This beam bridges a benchtop dispenser and guides its head across; 500 a year. u runs right from the motor's axis, v up, w forward from the rail seats.

- Columns at u = −33 and 427: M4 at v = ±48, w = 12, −22 and −70; dowels at v = ±44.5, w = −11.
- Rails, 12 wide and 380 long, at v = ±28, middle u = 207, M3 at 25 pitch; one located sideways.
- Motor, 56.4 square, behind: 38.1 pilot, M4 on 47.14 square; removable rearward. Lid behind it, 64 × 86: M3 at u = ±24, v = ±38.
- Idler axle at u = 390, clearance 13 wide, clamps M4 at 358 and 372, shifting ±3. Jack lug: M4 at 417, v = ±8.
- Buffers: M5 at u = −5 and 419, v = 27.5. Sensor: M3 at 404 and 422, v = −24.5; 12 mm lead way at 413, −27.5.
- Carriage sweeps v = ±44 from w = 13, and everything from w = 18.
- On top: cables emerge near u = 408, w = −40; chain foot, M4 at u = 377.5, w = −39 and −59.
- Load: 120 N, 170 mm ahead.

The load sits 170 mm in front, so the beam is twisted by 20 N m and needs a closed section. An extrusion in 6063-T6 gives a box behind the rail web: 4 mm flanges and a 3 mm rear wall, 104 mm high and 91.5 mm deep overall. The same box houses the motor and the cables.

The flanges run forward to w = 17 and end in lips that start at v = 45. That leaves the carriage 1 mm on both faces. Each end has six tapped screw channels and two dowel holes, so the columns hold the beam square.

The rail seats are milled from 1 mm of stock, one of them against a shoulder. A rear window of 60 × 62 mm lets the motor in and out. It opens the box near one end, so I keep it just larger than the motor. The cable way in the top is 32 × 24 mm with round corners. The idler's slots have 6 mm of extra length for the take-up.

CAD program (build123d, mm):

```python
"""X beam. Its x, y and z are u, v and w, so on the solid UP points forward and BACK points up.

A drive's origin, along and out, WAY_Y, CHAIN_Y and CHAIN_START are in the machine's frame: x right, y back, z up.
"""

from dataclasses import dataclass
from build123d import *

UP, DOWN, RIGHT, LEFT, BACK, FRONT = (0, 0, 1), (0, 0, -1), (1, 0, 0), (-1, 0, 0), (0, 1, 0), (0, -1, 0)
BOTH = (-1, 1)
G18 = 9.728  # pipe thread G1/8, ISO 228
NOSE_D = 15  # cartridge nose S15 x 2.5
CORE = {3: 2.5, 4: 3.3, 5: 4.2, 6: 5, G18: 8.8, NOSE_D: 12.5}
CLEAR = {3: 3.4, 4: 4.5, 5: 5.5, 6: 6.6}
DOWEL_TIGHT = 3.98
DOWEL_IN = 7
PORT_DEEP = 14  # tapped length of an extrusion's screw port
WAY_Y = 467.5
WEB_BACK, WEB_FRONT, PAD_TOP, PAD_IN = -8, -3, 1, 20
RAIL_Y = 28
RAIL_W = 12
RAIL_PITCH = 25
SEAT_Y = 27.5  # buffer blocks and lead ways stand on this line of the rail seats
BLOCK_L = 34.7
BLOCK_HOLES = (15, 20)
MOTOR_BOLTS = 47.14
MOTOR_PILOT = 38.1
AXLE_SLOT = 13
TAKE_UP = 6
TENSIONER_SCREWS = (-32, -18)
LUG_X = 27
LUG_SCREWS = 8
Y_LUG_X = 37
SWITCH_OUT, SWITCH_SCREWS, SWITCH_SCREW_Y, SWITCH_WAY = 18, 9, 24.5, 12  # the way passes a 3-pole XH plug, 11.3 across corners
BUFFER_L = 15
OVERRUN = 3
STOP_SCREW = 6
MOTOR_WINDOW, WINDOW_R = 62, 6.5


@dataclass(frozen=True)
class Drive:
    """One belt axis. All lengths run from the motor's axis."""
    name: str
    origin: tuple
    along: tuple
    out: tuple
    ends: tuple  # of the extrusion
    idler: float
    drawn: float  # the carriage's middle
    travel: tuple  # its nearest and farthest place
    half: float  # half the carriage's length
    blocks: float  # guide blocks, each side of its middle
    home: int  # 1: it homes at the idler, -1: at the motor
    lead: float  # hole for the home switch's lead
    anchor: float = 0  # the belt's anchor, off the carriage's middle

    @property
    def frame(self):
        return Location(Plane(self.origin, self.along, self.out))

    @property
    def reach(self):  # the blocks' ends at both ends of the travel
        return self.travel[0] - self.blocks - BLOCK_L / 2, self.travel[1] + self.blocks + BLOCK_L / 2

    @property
    def rail_length(self):
        return round(self.reach[1] - self.reach[0] + 2 * OVERRUN + 1)

    @property
    def rail_middle(self):
        return sum(self.travel) / 2

    @property
    def rail_holes(self):
        count = (self.rail_length - 10) // RAIL_PITCH + 1
        return [self.rail_middle + (k - (count - 1) / 2) * RAIL_PITCH for k in range(count)]

    @property
    def stops(self):  # the buffer blocks; each one's x points away from the carriage
        return [Pos(end + s * (self.half + OVERRUN + BUFFER_L), self.home * SEAT_Y, 0) * Rot(0, 0, 90 - 90 * s) for end, s in zip(self.travel, BOTH)]

    @property
    def way(self):
        return self.lead, -self.home * SEAT_Y, 0

    def over_anchor(self, holes, z):
        return [(self.anchor + x, y, z) for x, y in holes]

    @property
    def switch(self):
        return self.travel[self.home > 0] + self.home * (self.half + SWITCH_OUT)

    @property
    def block_holes(self):
        return [(a * self.blocks + b * BLOCK_HOLES[0] / 2, c * RAIL_Y + d * BLOCK_HOLES[1] / 2) for a in BOTH for b in BOTH for c in BOTH for d in BOTH]


BEAM_Z = 450
Y = Drive("Y", (0, 466, 135), FRONT, UP, (-30, 466), 417, 366, (66, 366), 50, 32, 1, 434)
X = Drive("X", (-197, 429, BEAM_Z), RIGHT, FRONT, (-33, 427), 390, 357, (57, 357), 38, 19, 1, 413, -12)
BEAM_HALF, BEAM_FRONT, BEAM_BACK, BEAM_FLANGE, BEAM_WALL, BEAM_LIP = 52, 17, -74.5, 4, 3, 7
BEAM_PORT_Y, BEAM_PORTS = 48, (12, -22, -70)
BEAM_DOWEL = (44.5, -11)
BEAM_WAY = (408, 32, 24)  # slot in the top for the Z cables: place, length and width
LID_SCREWS = (24, 38)
CHAIN_Y = 478
CHAIN_START = 161.5
CHAIN_SCREWS = (19, 10)


def facing(point, way):
    return Location(Plane(point, z_dir=way))


def patch(x0, x1, y0, y1, radius=0, mode=Mode.ADD):
    """A rectangle between limits, in the open sketch."""
    with Locations(((x0 + x1) / 2, (y0 + y1) / 2)):
        if radius:
            RectangleRounded(abs(x1 - x0), abs(y1 - y0), radius, mode=mode)
        else:
            Rectangle(abs(x1 - x0), abs(y1 - y0), mode=mode)


def block(x0, x1, y0, y1, z0, z1, mode=Mode.ADD):
    with Locations(((x0 + x1) / 2, (y0 + y1) / 2, (z0 + z1) / 2)):
        Box(abs(x1 - x0), abs(y1 - y0), abs(z1 - z0), mode=mode)


def rod(d, z0, z1, mode=Mode.ADD):
    with Locations((0, 0, (z0 + z1) / 2)):
        Cylinder(d / 2, abs(z1 - z0), mode=mode)


def outline(*corners):
    """A sketch through corners (x, y) or (x, y, radius)."""
    with BuildSketch() as sketch:
        Polygon(*[corner[:2] for corner in corners], align=None)
        for x, y, radius in [corner for corner in corners if len(corner) == 3]:
            fillet(sketch.vertices().sort_by_distance((x, y, 0))[0], radius)
    return sketch.sketch


def mirrored(*corners):
    """The same, from its right half."""
    return outline(*corners, *[(-corner[0], *corner[1:]) for corner in reversed(corners)])


def screw_port(at, slit, size=4, boss=0):
    """An extruded screw channel at the tap's core size, open over 60 degrees."""
    with Locations(Location(at, slit)):
        if boss:
            Circle(boss)
        Circle(CORE[size] / 2, mode=Mode.SUBTRACT)
        Rectangle(max(boss, size) + 0.5, CORE[size] / 2, align=(Align.MIN, Align.CENTER), mode=Mode.SUBTRACT)


def drilled(points, way, d, deep):
    """Holes that open toward way."""
    with Locations(*[facing(point, way) for point in points]):
        rod(d, -deep, 0, Mode.SUBTRACT)


def window(middle, along, way, length, width, radius, deep):
    """A milled opening with round corners, or a slot."""
    with BuildSketch(Plane(middle, along, way)) as sketch:
        if 2 * radius < width:
            RectangleRounded(length, width, radius)
        else:
            SlotOverall(length, width)
    extrude(sketch.sketch, deep, -Vector(way), mode=Mode.SUBTRACT)


def port_mouths(ports, end):
    return [(end, y, z) for y, z in ports]


def tapped_ports(ports, ends, size=4):
    """Threads in both ends of a profile that lies along x."""
    for end, way in zip(ends, (LEFT, RIGHT)):
        drilled(port_mouths(ports, end), way, size, PORT_DEEP)


BEAM_DOWELS = [(s * BEAM_DOWEL[0], BEAM_DOWEL[1]) for s in BOTH]
MOTOR_SCREWS = [(a * MOTOR_BOLTS / 2, b * MOTOR_BOLTS / 2) for a in BOTH for b in BOTH]
SEATS = [(PAD_IN, RAIL_Y + RAIL_W / 2), (-RAIL_Y - RAIL_W / 2 - 1, -PAD_IN)]  # the first rail lies against its shoulder, the second floats


def web(half):
    """The web that carries the rails, with stock on both seats."""
    add(mirrored((half, WEB_BACK), (half, PAD_TOP), (PAD_IN, PAD_TOP), (PAD_IN, WEB_FRONT)))


def web_slots(drive):
    """Middle and width of the slots in which the tensioner slides."""
    return [(drive.idler, AXLE_SLOT)] + [(drive.idler + x, CLEAR[4]) for x in TENSIONER_SCREWS]


def lug_x(drive):
    return drive.idler + (Y_LUG_X if drive is Y else LUG_X)


def stop_screws(drive, z):
    return [(place * Pos(STOP_SCREW, 0, z)).position for place in drive.stops]


def drive_features(drive):
    """Rail seats, and the holes for rails, motor, tensioner, buffers and home switch."""
    for y0, y1 in SEATS:
        block(*drive.ends, y0, y1, 0, PAD_TOP, Mode.SUBTRACT)
    switch = [(drive.switch + s * SWITCH_SCREWS, -drive.home * SWITCH_SCREW_Y, 0) for s in BOTH]
    drilled([(x, s * RAIL_Y, 0) for x in drive.rail_holes for s in BOTH] + switch, UP, 3, -WEB_BACK)
    drilled([(x, y, 0) for x, y in MOTOR_SCREWS], UP, 4, -WEB_BACK)
    drilled(stop_screws(drive, 0), UP, 5, -WEB_BACK)
    drilled([(0, 0, 0)], UP, MOTOR_PILOT + 0.1, -WEB_BACK)
    drilled([drive.way], UP, SWITCH_WAY, -WEB_BACK)
    drilled([(lug_x(drive), s * LUG_SCREWS, 0) for s in BOTH], UP, CLEAR[4], -WEB_BACK)
    for x, width in web_slots(drive):
        window((x, 0, 0), RIGHT, UP, width + TAKE_UP, width, width / 2, -WEB_BACK)


def four(x, y):
    return [(a * x, b * y) for a in BOTH for b in BOTH]


BEAM_PORT_LIST = [(s * BEAM_PORT_Y, z) for s in BOTH for z in BEAM_PORTS]
CHAIN_FOOT = [(CHAIN_START + CHAIN_SCREWS[0], CHAIN_Y + s * CHAIN_SCREWS[1]) for s in BOTH]
BEAM_WAY_AT = (BEAM_WAY[0], BEAM_HALF, X.origin[1] - WAY_Y - 1)


def beam_section():
    inner = BEAM_HALF - BEAM_FLANGE
    with BuildSketch(Plane.YZ.offset(X.ends[0])) as section:
        add(mirrored((BEAM_HALF, BEAM_BACK, 1), (BEAM_HALF, BEAM_FRONT, 1), (BEAM_HALF - BEAM_LIP, BEAM_FRONT), (BEAM_HALF - BEAM_LIP, BEAM_FRONT - 10), (inner, BEAM_FRONT - 10), (inner, WEB_BACK)))
        patch(-inner, inner, BEAM_BACK + BEAM_WALL, WEB_BACK, 2, Mode.SUBTRACT)
        web(inner)
        for s in BOTH:
            patch(s * (LID_SCREWS[1] - 4), s * inner, BEAM_BACK + BEAM_WALL, BEAM_BACK + 2 * BEAM_WALL)
            for z, slit in zip(BEAM_PORTS, (90 + s * 90, 90 + s * 90, 90 + s * 45)):
                screw_port((s * BEAM_PORT_Y, z), slit, boss=3.8 if z < 0 else 0)
            patch(s * (BEAM_DOWEL[0] - 4.5), s * inner, BEAM_DOWEL[1] - 4.5, WEB_BACK)
    return section.sketch


with BuildPart() as beam:
    extrude(beam_section(), X.ends[1] - X.ends[0], RIGHT)
    drive_features(X)
    tapped_ports(BEAM_PORT_LIST, X.ends)
    for end, way in zip(X.ends, (LEFT, RIGHT)):
        drilled(port_mouths(BEAM_DOWELS, end), way, DOWEL_TIGHT, DOWEL_IN + 2)
    window((0, 0, BEAM_BACK), RIGHT, DOWN, MOTOR_WINDOW - 2, MOTOR_WINDOW, WINDOW_R, BEAM_WALL)
    drilled([(x, y, BEAM_BACK) for x, y in four(*LID_SCREWS)], DOWN, 3, 2 * BEAM_WALL)
    window(BEAM_WAY_AT, RIGHT, BACK, *BEAM_WAY[1:], WINDOW_R, BEAM_FLANGE)
    drilled([(x - X.origin[0], BEAM_HALF, X.origin[1] - y) for x, y in CHAIN_FOOT], BACK, 4, BEAM_FLANGE)

result = beam.part
```
